- A belly door that throws out a drone's parachute bag. 200 a year.
- Datum: stations aft of the nose, x from the centre line, heights from the chord plane.
- Opening: 85 mm wide, from station 481 back to the hinge. Belly outside: about -76 at station 482, -66 at 630.
- Hinge: 2 mm pin at station 630.25, height -69.3. Fixed lugs fill x = ±20.75 to ±27.5.
- A spring coil fills x = ±14 round the pin. Its 1.5 mm leg at x = +13.2 reaches 22 mm forward, 7 above the pin, and opens the door with 350 N mm.
- Latch: a level servo arm, upper face at -63, tip at station 489; it swings aside.
- Bag strap: 20 mm wide, centred at station 560, upper face at -61.
- Four 2.5 mm cords cross the side edges at stations 506 and 606.
- Door and bag weigh on the hinge with 130 N mm per g, up to 4 g.
- Swing: 175°.

The door needs hinge, latch, strap anchor and spring seat on a curved leaf. Powder-printed PA12 makes them in one piece, painted to match the belly.

The leaf is 84 x 148 mm and 2 mm thick. Two 6 mm knuckles stand between coil and fixed lugs, with 0.25 mm beside each lug. A grooved block takes the spring's leg.

A 10 mm wide hook rests on the servo arm, about 143 mm ahead of the pin. At 4 g it carries (350 + 4 x 130) / 143 = 6 N. Sloped edges under the hook let the returning arm wedge the door shut, and its sloping back lets lines slide over.

The strap passes through a tunnel 21 mm wide in a central bridge. Notches 4.5 mm wide and 8 mm deep let the 2.5 mm cords cross the edge without being pinched.

The part in CadQuery (millimetres):

```python
"""Parachute door. Its spring throws it open with the pack that is strapped to it, and it folds back along the belly, out of the bridle's way.

A station is a distance aft of the nose, so y = -station; z runs up from the chord plane.
"""

import math
import cadquery as cq

TOP, BELLY = 1, -1
FAR = 200  # length of a cut that goes right through
SPAN, FIN_T = 2000, 2.5
ROOT, TIP = 170, SPAN / 2 - FIN_T
ROOT_LE, ROOT_TE, TIP_LE, TIP_TE = 270, 672, 727, 929
WEDGE, STRAIGHT, LAND = 0.085, 0.7, 0.3  # 10% aerofoil, straight behind 70% of the chord
CAMBER = 9  # reflexed; it runs out toward the tip, which gives the washout
BODY_WALL = 0.85
ROW = 10
CREST = 0.31
BODY_ROWS = [
    (0, 881, 0, 60, 80), (2, 879, 0, 60, 80), (6, 875, 0, 59, 79), (12, 868, 0, 57, 77), (20, 858, 0, 55, 74),
    (30, 842, 0.05, 50, 68), (43, 820, 0.15, 43, 59), (62, 794, 0.3, 33, 47), (102, 766, 0.5, 23, 33),
    (151, 740, 0.7, 14, 21), (184, 720, 0.85, 8, 12), (209, 704, 0.95, 4, 6), (225, 692, 1, 2, 3), (238, 684, 1, 1, 1),
    (249, 677, 1, 0, 0), (257, 673, 1, 0, 0), (264, 671, 1, 0, 0), (ROOT_LE, ROOT_TE, 1, 0, 0)]
POD_TAPER = {TOP: 0.45, BELLY: 0.55}
DOOR_W = 84
DOOR_FRONT = 482
DOOR_BACK = 630
DOOR_R = 8
DOOR_T = 2
KNUCKLE_R = 3
KNUCKLE_W = 6
LUG_W = 6.75
DOOR_PIN_L = 55
DOOR_WIRE = 1.5
COIL_R = 5
COIL_TURNS = 16.5
COIL_PITCH = 1.6
LEG_RISE = 4
LEG_R = 3
DOOR_LEG = 14
BRIDLE_NOTCHES = (506, 606)
CORD_D = 2.5
PLY = 3
MAIN_S = 463
HINGE_D = 2
ARM = 15
RELEASE_Z = -63
CRADLE_T = 1.5
STRAP_W = 20
PACK_STRAP_S = 560
PACK_STRAP_Z = -61
RELEASE_S = MAIN_S + PLY / 2 + CRADLE_T + 5
HOOK_S = RELEASE_S + ARM + 4
COIL_HALF = COIL_TURNS * COIL_PITCH / 2
COIL_ROOM, LEG_Z = COIL_HALF + 1.3, LEG_RISE + LEG_R


def row(x):
    """Leading edge, trailing edge, share of aerofoil and pod heights at x: a smooth curve along the rows, straight on the panel."""
    x = abs(x)
    if x >= ROOT:
        f = (x - ROOT) / (TIP - ROOT)
        return ROOT_LE + f * (TIP_LE - ROOT_LE), ROOT_TE + f * (TIP_TE - ROOT_TE), 1, 0, 0
    rows = [BODY_ROWS[1], *BODY_ROWS, [2 * b - a for a, b in zip(*BODY_ROWS[-2:])]]
    k, f = int(x // ROW), x % ROW / ROW
    weights = ((1 - f) ** 3, 3 * f ** 3 - 6 * f * f + 4, -3 * f ** 3 + 3 * f * f + 3 * f + 1, f ** 3)
    return [sum(w * v for w, v in zip(weights, column)) / 6 for column in zip(*rows[k:k + 4])]


def ordinate(x, t, side):
    """How far the inside of the skin stands from the chord plane at the share t of the chord."""
    le, te, share, above, below = row(x)
    v = min(t / STRAIGHT, 1)
    camber = CAMBER * min((TIP - abs(x)) / (TIP - ROOT), 1)
    foil = (1 - t) * ((te - le) * WEDGE * math.sqrt(v * (2 - v)) + side * camber * 27 / 4 * v * (1 - v) ** 2)
    u = abs(t - CREST) / (CREST if t < CREST else 1 - CREST)
    pod = math.sqrt(max(1 - u * u, 0)) if t < CREST else (1 - POD_TAPER[side] * u * u) * math.sqrt(max(1 - u ** 20, 0))
    return LAND + share * foil + (above if side == TOP else below) * pod


def height(x, s, side, out=0):
    """The same at station s, for a face that lies `out` outside it."""
    le, te = row(x)[:2]
    inside = ordinate(x, min(max((s - le) / (te - le), 0), 1), side)
    return inside + out * math.hypot(1, *slopes(x, s, side)) if out else inside


def slopes(x, s, side):
    return height(x + 0.5, s, side) - height(x - 0.5, s, side), height(x, s + 0.5, side) - height(x, s - 0.5, side)


def layer(side, low, high, width, front, back):
    """A sheet that follows the skin between two distances from its inside, a little larger than the outline."""
    wires = []
    n = max(12, round(width / 6))
    knots = list(range(n + 1))
    for i in knots:
        x = -width / 2 - 1 + (width + 2) * i / n
        stations = [front - 1 + (back - front + 2) * k / n for k in knots]
        a, b = ([cq.Vector(x, -s, side * height(x, s, side, out)) for s in stations] for out in (low, high))
        wires.append(cq.Wire.assembleEdges([
            cq.Edge.makeSpline(a, parameters=knots), cq.Edge.makeLine(a[-1], b[-1]),
            cq.Edge.makeSpline(b[::-1], parameters=knots), cq.Edge.makeLine(b[0], a[0])]))
    return cq.Workplane(obj=cq.Solid.makeLoft(wires))


def side_plane(x):
    """Stands fore and aft: its x is the station, its y the height."""
    return cq.Plane(origin=(x, 0, 0), xDir=(0, -1, 0), normal=(-1, 0, 0))


DOOR_AXIS = (0, -DOOR_BACK - 0.25, -height(0, DOOR_BACK, BELLY, BODY_WALL) - KNUCKLE_R - 0.3)
DOOR_HINGE = cq.Plane(origin=DOOR_AXIS, xDir=(0, -1, 0), normal=(-1, 0, 0))  # its x points aft, its y up
COIL = cq.Plane(origin=DOOR_AXIS, xDir=(0, -1, -slopes(0, DOOR_BACK, BELLY)[1]), normal=(-1, 0, 0))  # the spring's legs lie along the belly


def pair(x, y):
    return [(-x, y), (x, y)]


def coil_block(x0, x1, y0, y1, z0, z1):
    """A box between three pairs of faces, in the frame of the hinge's spring."""
    return (
        cq.Workplane(COIL).workplane(offset=z0)
        .moveTo((x0 + x1) / 2, (y0 + y1) / 2)
        .rect(abs(x1 - x0), abs(y1 - y0))
        .extrude(z1 - z0)
    )


def knuckle(offset):
    """A hinge knuckle with the arm that joins it to the door."""
    plane = cq.Workplane(DOOR_HINGE).workplane(offset=offset)
    barrel = plane.circle(KNUCKLE_R).extrude(KNUCKLE_W)
    arm = (
        plane.polyline([(-1, -KNUCKLE_R + 0.4), (-1, 5.3), (-12, 4.3), (-12, 2.4)])
        .close()
        .extrude(KNUCKLE_W)
    )
    pin = plane.circle(HINGE_D / 2 + 0.15).extrude(KNUCKLE_W)
    return barrel.union(arm).cut(pin)


HOOK_W, HOOK_RAMP, BRIDGE_W, BRIDGE_L = 10, 22, 8, 30

tip = HOOK_S

outline = (
    cq.Workplane("XY")
    .moveTo(0, -(DOOR_FRONT + DOOR_BACK) / 2)
    .rect(DOOR_W, DOOR_BACK - DOOR_FRONT)
    .extrude(-FAR)
    .edges("|Z and >Y")
    .fillet(DOOR_R)
)
door = layer(BELLY, BODY_WALL - DOOR_T, BODY_WALL, DOOR_W, DOOR_FRONT, DOOR_BACK).intersect(outline)

# notches for the bridle's legs, and for the frame's hinge lugs
bridle_notches = (
    cq.Workplane("XY")
    .pushPoints([spot for s in BRIDLE_NOTCHES for spot in pair(DOOR_W / 2, -s)])
    .slot2D(16, CORD_D + 2)
    .extrude(-FAR)
)
lug_notches = (
    cq.Workplane("XY")
    .pushPoints(pair((DOOR_PIN_L - LUG_W) / 2, -DOOR_BACK))
    .rect(LUG_W + 0.5, 2 * KNUCKLE_R + 1)
    .extrude(-FAR)
)
door = door.cut(bridle_notches).cut(lug_notches)

for offset in (COIL_ROOM, -COIL_ROOM - KNUCKLE_W):
    door = door.union(knuckle(offset))

# seat of the spring's forward leg, and room for its coil
leg_start = -COIL_R - LEG_R
leg_seat = coil_block(leg_start, leg_start - DOOR_LEG - 2, LEG_Z - 2.2, LEG_Z + 0.6, -COIL_HALF - 2.4, -COIL_HALF + 2.4)
coil_window = coil_block(-COIL_R - LEG_R, COIL_R + LEG_R, -FAR, LEG_Z + 2, -COIL_ROOM, COIL_ROOM)
leg_groove = coil_block(0, leg_start - DOOR_LEG - 0.6, LEG_Z - DOOR_WIRE / 2, LEG_Z + 2,
                        -COIL_HALF - DOOR_WIRE / 2 - 0.3, -COIL_HALF + DOOR_WIRE / 2 + 0.3)
door = door.union(leg_seat).cut(coil_window).cut(leg_groove)

# bridge for the pack's strap
front, back = PACK_STRAP_S - BRIDGE_L / 2, PACK_STRAP_S + BRIDGE_L / 2
bridge = (
    cq.Workplane(side_plane(BRIDGE_W / 2))
    .polyline([
        (front - 8, -height(0, front - 8, BELLY)), (back + 8, -height(0, back + 8, BELLY)),
        (back - 2, PACK_STRAP_Z + 2), (front + 2, PACK_STRAP_Z + 2)])
    .close()
    .moveTo(PACK_STRAP_S, PACK_STRAP_Z - 3)
    .rect(STRAP_W + 1, 6)
    .extrude(BRIDGE_W)
)
door = door.union(bridge)

# the hook hangs on the release servo's arm; lines slide over its sloping back
hook = (
    cq.Workplane(side_plane(HOOK_W / 2))
    .polyline([
        (tip, -height(0, tip, BELLY)), (tip + HOOK_RAMP, -height(0, tip + HOOK_RAMP, BELLY)),
        (tip + 2, RELEASE_Z + 3), (tip - 6, RELEASE_Z + 3),
        (tip - 6, RELEASE_Z + 0.05), (tip, RELEASE_Z + 0.05)])
    .close()
    .extrude(HOOK_W)
)
door = door.union(hook)

# the arm wedges the door shut
for way in (1, -1):
    ramp = (
        cq.Workplane("XZ", origin=(0, -tip, 0))
        .polyline([(way * 2.5, RELEASE_Z), (way * 5.5, RELEASE_Z), (way * 5.5, RELEASE_Z + 1.2)])
        .close()
        .extrude(-6)
    )
    door = door.cut(ramp)

result = door
```
